For a robot's turret, 30 a year, design the gear that turns the inner ring of its slewing bearing. The ring's lower face is the datum. The inner ring has a 55 mm bore and eight M5 threads on a 65 mm circle, one of them toward the pinion when the turret stands straight ahead; the fixed outer ring starts at 85.5 mm diameter in the same face. The pinion has 18 teeth of module 1.5 and 20°, stands 81 mm from the turret's axis and spans 0 to 12 mm below the datum. A fixed plate lies 16 mm below. Hose and cable need a 40 mm passage through the middle. An 8 mm inductive sensor looks up at the gear's underside at 54 mm radius, 38° anticlockwise from the pinion as seen from above, from 1.2 mm away, and sees metal within 2 mm; it must tell on which side of straight ahead the turret stands. The turret turns half a turn each way from there. A clutch limits the torque to 17 N m. The gear runs greased, in damp air.

An 81 mm centre distance and 18 pinion teeth leave 90 teeth for the gear, a 5:1 reduction. At 17 N m the tooth force is 17 / 0.0675 = 252 N, and with a 10 mm face the root sees about 40 MPa. Aluminium 7075 carries that, and at 6 turns a minute grease keeps the wear low. The blank is turned and drilled, then hobbed.

A raised boss, 78 mm across and 1 mm high, touches only the inner ring and keeps the gear off the fixed one. Above it a 54.96 mm pilot, 5 mm long, centres the gear in the ring's bore. Four screws sit in 4 mm deep counterbores, clear of the plate. The bore is 44 mm. Its ends turn round the hose and cable, and sharp edges can chafe them, so both have a 1 mm radius.

For the sensor I mill a groove round half the underside, 12 mm wide and 4 mm deep. Over it the metal is 5.2 mm away and out of range, so one signal tells left from right.

CAD program (FreeCAD, mm):

```python
"""Pan gear. A groove runs half round its face, so the home sensor always tells on which side of zero the pan stands; the groove's far end is the limit. z = 0 is the gear's underside, and the ring's lower face lies at z = 11; the pinion stands on +y"""

import FreeCAD as App
import Part
from FreeCAD import Vector
from math import acos, cos, degrees, radians, sin, tan

CLEAR = {3: 3.4, 4: 4.5, 5: 5.5, 6: 6.6, 8: 8.5, 10: 11, 12: 13}
RING_ID = 55
RING_PCI = 65
RING_HOLES = 8
PAN_BORE = 44
PAN_BOSS = 78
MODULE = 1.5
GEAR_TEETH = 90
GEAR_W = 10
GEAR_BOSS_H = 1
GEAR_SINK = 4
BACKLASH = 0.12
HOME_R = 54
HOME_ANGLE = 128
HOME_GROOVE = (12, 4)


def polar(r, angle):
    return Vector(r * cos(radians(angle)), r * sin(radians(angle)), 0)


def disc(radius, z, height, bevel):
    """A round piece with its top edge chamfered."""
    body = Part.makeCylinder(radius, height, Vector(0, 0, z))
    rim = [e for e in body.Edges if e.CenterOfMass.z > z + height - 0.01]
    return body.makeChamfer(bevel, rim)


def teeth(count, module=MODULE):
    """An involute spur gear of 20 degrees, with a tooth on +x."""
    r = module * count / 2
    base, root, tip = r * cos(radians(20)), r - 1.25 * module, r + module
    involute = lambda q: degrees(tan(acos(base / q)) - acos(base / q))
    half = lambda q: 90 / count - degrees(BACKLASH / 4 / r) + involute(r) - involute(q)
    edges = []
    for k in range(count):
        mid = k * 360 / count
        edges.append(Part.Arc(*[polar(q, mid - half(q)) for q in (root, r, tip)]).toShape())
        edges.append(Part.Arc(*[polar(tip, mid + s * half(tip)) for s in (-1, 0, 1)]).toShape())
        edges.append(Part.Arc(*[polar(q, mid + half(q)) for q in (tip, r, root)]).toShape())
        edges.append(Part.Arc(*[polar(root, a) for a in (mid + half(root), mid + 180 / count, mid + 360 / count - half(root))]).toShape())
    return Part.Face(Part.Wire(edges))


INNER_HOLES = [polar(RING_PCI / 2, k * 360 / RING_HOLES) for k in range(RING_HOLES)]
GEAR_HOLES = INNER_HOLES[::2]
GEAR_SINK_D, GROOVE_END = 10, degrees(HOME_GROOVE[0] / 2 / HOME_R)

top, pilot = GEAR_W + GEAR_BOSS_H, RING_ID / 2 - 0.02
gear = teeth(GEAR_TEETH).extrude(Vector(0, 0, GEAR_W))
gear = gear.fuse(disc(PAN_BOSS / 2, GEAR_W, GEAR_BOSS_H, 0.5))
gear = gear.fuse(disc(pilot, top, 5, 1)).removeSplitter()
gear = gear.cut(Part.makeCylinder(PAN_BORE / 2, top + 5))

# both ends of the bore are rounded, for the hose and cable
bore_ends = [e for e in gear.Edges if isinstance(e.Curve, Part.Circle) and abs(e.Curve.Radius - PAN_BORE / 2) < 0.01]
gear = gear.makeFillet(1, bore_ends)

start, end = HOME_ANGLE + GROOVE_END, HOME_ANGLE + 180 - GROOVE_END
middle = (start + end) / 2
w = HOME_GROOVE[0] / 2
groove = Part.Wire([
    Part.Arc(*[polar(HOME_R + w, a) for a in (start, middle, end)]).toShape(),
    Part.Arc(polar(HOME_R + w, end), polar(HOME_R, end) + polar(w, end + 90), polar(HOME_R - w, end)).toShape(),
    Part.Arc(*[polar(HOME_R - w, a) for a in (end, middle, start)]).toShape(),
    Part.Arc(polar(HOME_R - w, start), polar(HOME_R, start) + polar(w, start - 90), polar(HOME_R + w, start)).toShape(),
])
gear = gear.cut(Part.Face(groove).extrude(Vector(0, 0, HOME_GROOVE[1])))

for p in GEAR_HOLES:
    gear = gear.cut(Part.makeCylinder(CLEAR[5] / 2, top, p))
    gear = gear.cut(Part.makeCylinder(GEAR_SINK_D / 2, GEAR_SINK, p))

result = gear
Part.show(result)
```
